Upper deck of a walking robot ant, ant-shaped from above. Datum: body centre on its underside; x forward, y left, mm.

Posts below, screwed at (-103,0), (-69.5,±23.8), (-26.2,0), (0,0), (24,0), (71,0), (73.5,±17.4). Parts above, at (-1,±16.2), (13.5,±16.2), (72.3,±8.7). A 26.5-wide battery lies flat from x=-23.4 to 21.

Left side, mirrored right: 3 mm bearing tubes lean 27° outward, 33.8 from (0,-12.5) at z=1, at 34° aft, 0°, 17° and 34° forward of abeam. Each pushes sideways with up to about 10 N in walking, or 120 N if a leg is blocked. A motor can, 12 round with flats 10 apart, leans likewise at 17° aft; its 12x10 gearbox stays below. Two 1 mm leads run down beside it.

Passing through: sockets at x=-86.6 (5.1x20.3), -80.9 (5.1x15.2), -76.5 and -61.3 (2.5x38.1), -57.2 (5.1x38.1); buttons ø3.6 at (-86.8,±13.9); plug 5.9x4.5 at (-32.4,-1.3); head wiring, x=45–65, y=±12.8.

1,000 yearly.

So many openings in one flat piece suit laser cutting, in 2 mm acrylic. The laser cuts square to the sheet, so the leaning tubes pass through slots 3.1 mm wide and about 4.5 mm long. The thorax's rim is an arc of 38 mm radius about the same centre as the tubes, which leaves 1.8 mm of web outside each slot. At 120 N that web is to be tested.

The motor needs more room, so a round lug of 8.1 mm radius stands out there and leaves 2.3 mm beyond its window. This follows the can's flats: it stops the motor from turning and is too small for the gearbox. A notch beside it lets the motor's leads down. The lugs leave the rim with 2 mm fillets, because acrylic cracks from sharp corners. Square corners in the socket openings would start such cracks too, so these are rounded to 0.5 mm; with 0.4 mm of play on each side, the sockets' own corners still clear them by 0.36 mm.

The screw at (0,0) lies under the battery, so its hole is countersunk with a drill after cutting. One engraved line marks off the head.

The part in CadQuery (millimetres):

```python
"""Top plate."""

from math import cos, hypot, radians, sin, sqrt, tan
import cadquery as cq

SHEET, SHEET_TOLERANCE = 2, 0.1  # each sheet is measured before it is cut
GAP = 4  # between the two plates of a limb: one short spacer
DECK = 12  # between the body plates: one long spacer
GROOVE_W, GROOVE_DEEP = 0.3, 0.3
SCREW_HOLE = 2.2
SUNK_D = 4.48
BALL_HIGH = 4
HIP_RADIUS, HIP_Y = 43, 30.5
HIP_Z = GAP + BALL_HIGH / 2
TILT = 27  # of each shaft from the vertical
COS_TILT = cos(radians(TILT))
TAN_TILT = tan(radians(TILT))
FAN = 17  # from one shaft to the next, seen from above
BEND_OVER_HIP = 25
CONE_Y = HIP_Y - HIP_RADIUS
APEX_Z = HIP_Z + BEND_OVER_HIP - HIP_RADIUS / TAN_TILT
SIDES = {"right": -1, "left": 1}
LEGS = {"rear": -2 * FAN, "middle": 0, "front": 2 * FAN}
MOTOR_AZIMUTH, IDLER_AZIMUTH = -FAN, FAN
SEAT_PLAY = 0.1  # of bushings and motors in the plates: nothing is forced into the acrylic
SLANT_PLAY = SEAT_PLAY + SHEET_TOLERANCE * TAN_TILT  # along a slanted seat
BUSH_D = 3
MOTOR_W = 12
MOTOR_T = 10
MOTOR_NOTCH = (1.2, 3, 1.3)  # for the leads, beside the can: outward from its axis, length, depth
ANTENNA_BALL = (72.3, 8.7)
ABDOMEN = [(-105.7, 0), (-103.5, 7.5), (-97, 15.5), (-90, 20.7), (-82, 24.6), (-74, 26.4), (-66, 26.6), (-56, 24.8), (-48, 21), (-41, 16), (-35.5, 12.3)]
HEAD = [(37, 9.8), (39, 16.8), (42, 21.9), (47, 25), (53, 25.7), (62, 24.6), (70, 21.7), (77, 18.1), (82, 12.7), (84.8, 6), (85.4, 0)]
WAIST, NECK = (-31, 12), (32, 10.3)
THORAX_RIM, THORAX_SPAN = 38, 45  # radius about the cone's axis, and degrees to each side
MOTOR_LUG_R = 8.1
MOTOR_LUG_OUT = 1.5
MOTOR_LUG_ROOT = 2
MIDDLE_SPACER = (0, 0)
LONG_SPACERS = [(-103, 0), (-69.5, -23.8), (-69.5, 23.8), (-26.2, 0), MIDDLE_SPACER, (24, 0), (71, 0), (73.5, -17.4), (73.5, 17.4)]
HEAD_WINDOW = (44, 66.5, 26.6)  # rear, front, width
HOLDER_SPACERS = [(-1, 16.2), (13.5, 16.2)]
PITCH = 2.54
MODULE_X = -68.9
MODULE_ROWS = 6 * PITCH
SOCKETS = {  # x, rows, pins in a row
    "Module socket": [(MODULE_X - MODULE_ROWS / 2, 1, 15), (MODULE_X + MODULE_ROWS / 2, 1, 15)],
    "LED socket": [(-57.2, 2, 15)],
    "Digital socket": [(-80.9, 2, 6)],
    "Analogue socket": [(-86.6, 2, 8)]}
LEAD_SOCKET = (-32.4, -PITCH / 2)
PH_BODY = (5.9, 4.5, 6)
LEAD_HOLE = (PH_BODY[0] + 0.6, PH_BODY[1] + 0.6)
SWITCH = (-86.8, 13.9)
CAP_D = 3.6
THIN_WIRE_D = 1


def fan_point(side, azimuth, radius):
    """A point in plan, at a radius from the axis of that side's cone."""
    return radius * sin(radians(azimuth)), side * (CONE_Y + radius * cos(radians(azimuth)))


def fan_radius(z):
    """How far the shafts are from the cone's axis at this height. Here z counts from the lower body plate's upper face, DECK below this plate's underside."""
    return (z - APEX_Z) * TAN_TILT


def fan_spot(side, azimuth, radius):
    """A place in plan with its x pointing outward."""
    return cq.Location((*fan_point(side, azimuth, radius), 0), (0, 0, 1), side * (90 - azimuth))


def both_sides(points):
    return [(x, side * y) for side in SIDES.values() for x, y in points]


HEAD_LINE = (HEAD[0][0], -HEAD[0][1]), (HEAD[0][0] - 0.7, 0), HEAD[0]


def body_outline():
    rear, front = (fan_point(1, a, THORAX_RIM) for a in (-THORAX_SPAN, THORAX_SPAN))
    outline = (
        cq.Workplane("XY")
        .spline(ABDOMEN, tangents=[(0, 1), (1, -0.9)])
        .threePointArc(WAIST, rear)
        .threePointArc(fan_point(1, 0, THORAX_RIM), front)
        .threePointArc(NECK, HEAD[0])
        .spline(HEAD, tangents=[(0.15, 1), (0, -1)])
        .mirrorX()
    )
    return cq.Sketch().face(outline.val()).clean()


def on_rim(edge):
    """Whether a lug leaves the thorax's rim at this upright edge."""
    end = fan_point(1, THORAX_SPAN, THORAX_RIM)[0] - 0.1
    v = edge.Center()
    return abs(hypot(v.x, abs(v.y) - CONE_Y) - THORAX_RIM) < 0.01 and abs(v.x) < end


def upper_motor_window():
    """It keys the can by its flats, and is too small for the gearbox."""
    slant, flat = (SHEET * TAN_TILT + SLANT_PLAY) / 2, (MOTOR_T + SEAT_PLAY) / 2
    end, corner = MOTOR_W / 2 / COS_TILT + slant, sqrt(MOTOR_W**2 - MOTOR_T**2) / 2 / COS_TILT + slant
    return (
        cq.Workplane("XY")
        .moveTo(corner, -flat)
        .threePointArc((end, 0), (corner, flat))
        .lineTo(-corner, flat)
        .threePointArc((-end, 0), (-corner, -flat))
        .close()
        .extrude(SHEET)
    )


def rounded_window(length, width, radius):
    return (
        cq.Workplane("XY")
        .box(length, width, SHEET, centered=(True, True, False))
        .edges("|Z")
        .fillet(radius)
    )


middle = DECK + SHEET / 2
motor, (notch_out, notch_long, notch_deep) = fan_radius(middle), MOTOR_NOTCH

plate = (
    cq.Workplane("XY")
    .placeSketch(body_outline())
    .extrude(SHEET)
    .pushPoints([fan_point(side, MOTOR_AZIMUTH, motor + MOTOR_LUG_OUT) for side in SIDES.values()])
    .circle(MOTOR_LUG_R)
    .extrude(SHEET)
    .edges("|Z")
    .filter(on_rim)
    .fillet(MOTOR_LUG_ROOT)
)
plate = (
    plate.pushPoints([*LONG_SPACERS, *both_sides([*HOLDER_SPACERS, ANTENNA_BALL])])
    .circle(SCREW_HOLE / 2)
    .cutBlind(SHEET)
)

# The slots of the slanted bushings. Their play lies at the outer end, that a standing leg does not load.
plate = (
    plate.pushPoints([
        fan_spot(side, a, motor + SLANT_PLAY / 2)
        for side in SIDES.values()
        for a in (*LEGS.values(), IDLER_AZIMUTH)
    ])
    .slot2D(BUSH_D / COS_TILT + SHEET * TAN_TILT + SLANT_PLAY, BUSH_D + SEAT_PLAY)
    .cutBlind(SHEET)
)

motor_window = upper_motor_window().val()
notch = rounded_window(notch_long, 2 * notch_deep, THIN_WIRE_D * 0.8).val()
for side in SIDES.values():
    plate = plate.cut(motor_window.moved(fan_spot(side, MOTOR_AZIMUTH, motor)))
    beside = fan_spot(side, MOTOR_AZIMUTH, motor + notch_out) * cq.Location((0, side * MOTOR_T / 2, 0))
    plate = plate.cut(notch.moved(beside))

for x, rows, pins in (socket for kind in SOCKETS.values() for socket in kind):
    socket_window = rounded_window(rows * PITCH + 0.8, pins * PITCH + 0.8, 0.5)  # acrylic cracks from square corners
    plate = plate.cut(socket_window.translate((x, 0, 0)))

plate = plate.pushPoints(both_sides([SWITCH])).circle(CAP_D / 2 + 0.3).cutBlind(SHEET)
plate = plate.cut(rounded_window(*LEAD_HOLE, 0.5).translate((*LEAD_SOCKET, 0)))
rear, front, width = HEAD_WINDOW
plate = plate.cut(rounded_window(front - rear, width, 2).translate(((rear + front) / 2, 0, 0)))

plate = (
    plate.faces(">Z")
    .workplane(origin=(0, 0, SHEET))
    .pushPoints([MIDDLE_SPACER])
    .cskHole(SCREW_HOLE, SUNK_D, 90)
)

groove = (
    cq.Workplane("XY", origin=(0, 0, SHEET - GROOVE_DEEP))
    .moveTo(*HEAD_LINE[0])
    .threePointArc(*HEAD_LINE[1:])
    .offset2D(GROOVE_W / 2)
    .extrude(GROOVE_DEEP)
)
result = plate.cut(groove)
```
